- Function: close the upper end of an air bellows and pass its push into a nylon shell.
- Datum: the bellows' middle plane and the hinge axis; r is the distance from the axis along the plate, w the width toward the leg, h the height above the plate's pressed face (the axis lies at h = -13).
- Bellows end: r 52 to 108, w ±40, corners 20 mm near the axis and 26 mm far from it.
- Shell: a socket of that outline, 0.3 mm larger (1.8 mm at the end far from the axis), cut off at w = 34. A 5 mm ledge lies 2 mm behind the pressed face on three sides; the leg's side has none.
- There the shell offers a flat face at w = 38, r 68 to 92, up to h = 17. M3 screws come through it at r = 74 and 86, h = 12.
- Through the plate pass a 13.2 mm air port at r = 79, w = 14, and, from the ring that clamps the bellows' cloth to the pressed face, four M3 studs at r = 62.3, w = ±29.7 and r = 95.9, w = ±27.9.
- Load: 640 N, evenly spread (1.6 bar).
- 40 a year.

With a ledge on only three sides, the fourth has to be held by the plate itself. One piece of 2 mm 5052-H32, laser-cut and folded, does both jobs; this alloy folds well at the 2 mm inside radius.

Across the 46 mm between ledges, 0.16 N/mm² bends a strip with 0.16 × 46² / 8 = 42 N mm per mm. That is 63 MPa, and 77 MPa on the line weakened by the port's hole. The alloy yields near 190 MPa.

The flat follows the bellows' end and stops at w = 34, where the bend begins. A flange 22 mm wide rises there to h = 17, with its outer face on the shell at w = 38. Two 4.2 mm holes in it take clinch nuts, so the screws need no spanner inside the shell.

The port's hole is 13.5 mm and the stud holes are 3.4 mm. Tumbling removes the burrs that would cut cloth.

CAD program (build123d, mm):

```python
"""Upper end plate. x is the brief's r, y is w - 7 and z is h + 13."""

import math
from itertools import accumulate
from build123d import *

PLATE_SET = 13
CLEAR_3 = 3.4
MID, BELLOWS_HALF = -7, 40  # y of its middle plane, and half its width
BELLOWS_ROUND, LINER_ROUND, END_ROUND = (20, 36), (33, 36), (20, 26)  # inner and outer corners
END_IN = 52
END_OUT = 108
RING_DEPTH = 4
OUTER = dict(gore=0, lap=0.8, end=0, t=0.8, rounds=BELLOWS_ROUND)
RING = (OUTER["lap"] + OUTER["t"], OUTER["lap"] + OUTER["t"] + RING_DEPTH)
LINER = dict(gore=RING[1] + 0.5, lap=RING[1], end=0.8, t=0.5, rounds=LINER_ROUND)
HEM_T = LINER["end"] + LINER["t"]
HEM_RING_W = 10
PORT_X = 79
PORT_Y = 14
PORT_HOLE = 13.5
PLATE_T, PLATE_BEND = 2, 2
FLANGE_Y = 31
FLANGE_X = (69, 91)
FLANGE_END = PLATE_SET + 17
FLANGE_SCREWS = [(x, PLATE_SET + 12) for x in (74, 86)]
CLINCH_HOLE = 4.2
ON_MID = Pos(0, MID, 0)


def side(y):
    """The plane of the side view at y: its x and y are the program's x and z, and it faces away from the leg."""
    return Plane.XZ.offset(-y)


def drum(radius, y0, y1, x=0, z=0):
    """A cylinder across the leg."""
    return Pos(x, 0, z) * Solid.make_cylinder(radius, abs(y1 - y0), side(max(y0, y1)))


def step(move, share=1):
    """Where a straight, or a bend (radius, turn) with left turns positive, leads in plan."""
    if isinstance(move, tuple):
        return Pos(0, math.copysign(*move)) * Rot(0, 0, move[1] * share) * Pos(0, -math.copysign(*move))
    return Pos(move * share, 0)


def poses(path, start=(0, 0, 0)):
    """Place and heading at the start of a path and after each of its moves."""
    return list(accumulate(map(step, path), Location.__mul__, initial=Location((start[0], start[1], 0), start[2])))


def along(path, move, share):
    """Place and heading part of the way through one move of a path."""
    return poses(path)[move] * step(path[move], share)


def band(path, near, far, width):
    """A strip that follows a path, from near to far on its left, width high."""
    point = lambda pose, left: (pose * Pos(0, left)).position
    with BuildPart() as part:
        with BuildSketch():
            with BuildLine():
                for k, move in enumerate(path):
                    for left in (near, far):
                        spots = [point(along(path, k, share), left) for share in (0, 0.5, 1)]
                        ThreePointArc(*spots) if isinstance(move, tuple) else Line(spots[0], spots[2])
                for end in (Location(), poses(path)[-1]):
                    Line(point(end, near), point(end, far))
            make_face()
        extrude(amount=width / 2, both=True)
    return part.part


def oval(inner, outer, inset=0, rounds=END_ROUND):
    """The bellows' section between two radii."""
    with BuildSketch() as outline:
        with Locations(((inner + outer) / 2, 0)):
            Rectangle(outer - inner - 2 * inset, 2 * (BELLOWS_HALF - inset))
        fillet(outline.vertices().group_by(Axis.X)[-1], rounds[1] - inset)
        fillet(outline.vertices().group_by(Axis.X)[0], rounds[0] - inset)
    return outline.sketch


def hem_studs():
    """A stud in the middle of each corner of the clamp ring."""
    corners = ((END_IN + END_ROUND[0], END_ROUND[0], 135), (END_OUT - END_ROUND[1], END_ROUND[1], 45))
    spots = [(Location((x, BELLOWS_HALF - radius, 0), angle) * Pos(radius - HEM_T - HEM_RING_W / 2, 0)).position for x, radius, angle in corners]
    return [(spot.X, way * spot.Y) for spot in spots for way in (-1, 1)]


def plate_outline(play=0, lead=0):
    """The flat of an end plate, up to where its flange bends."""
    with BuildSketch() as outline:
        add(ON_MID * oval(END_IN, END_OUT + lead, -play))
        with Locations((0, FLANGE_Y - PLATE_T - PLATE_BEND + play)):
            Rectangle(300, 20, align=(Align.CENTER, Align.MIN), mode=Mode.SUBTRACT)
    return outline.sketch


def plate_flat(way):
    """The upper (1) or lower (-1) end plate without its flange."""
    with BuildSketch() as flat:
        add(plate_outline())
        with Locations((PORT_X, MID + way * PORT_Y)):
            Circle(PORT_HOLE / 2, mode=Mode.SUBTRACT)
        with Locations(*[(x, MID + y) for x, y in hem_studs()]):
            Circle(CLEAR_3 / 2, mode=Mode.SUBTRACT)
    return flat.sketch


way = 1

outside = PLATE_BEND + PLATE_T
with BuildPart() as plate:
    extrude(Pos(0, 0, PLATE_SET) * plate_flat(way), amount=PLATE_T)
    add(Plane((sum(FLANGE_X) / 2, FLANGE_Y - outside, PLATE_SET), x_dir=(0, 1, 0), z_dir=(1, 0, 0)).location
        * band([(outside, 90), FLANGE_END - PLATE_SET - outside], 0, PLATE_T, FLANGE_X[1] - FLANGE_X[0]))
    add([drum(CLINCH_HOLE / 2, FLANGE_Y - 3, FLANGE_Y + 1, x, z) for x, z in FLANGE_SCREWS], mode=Mode.SUBTRACT)

result = plate.part
```
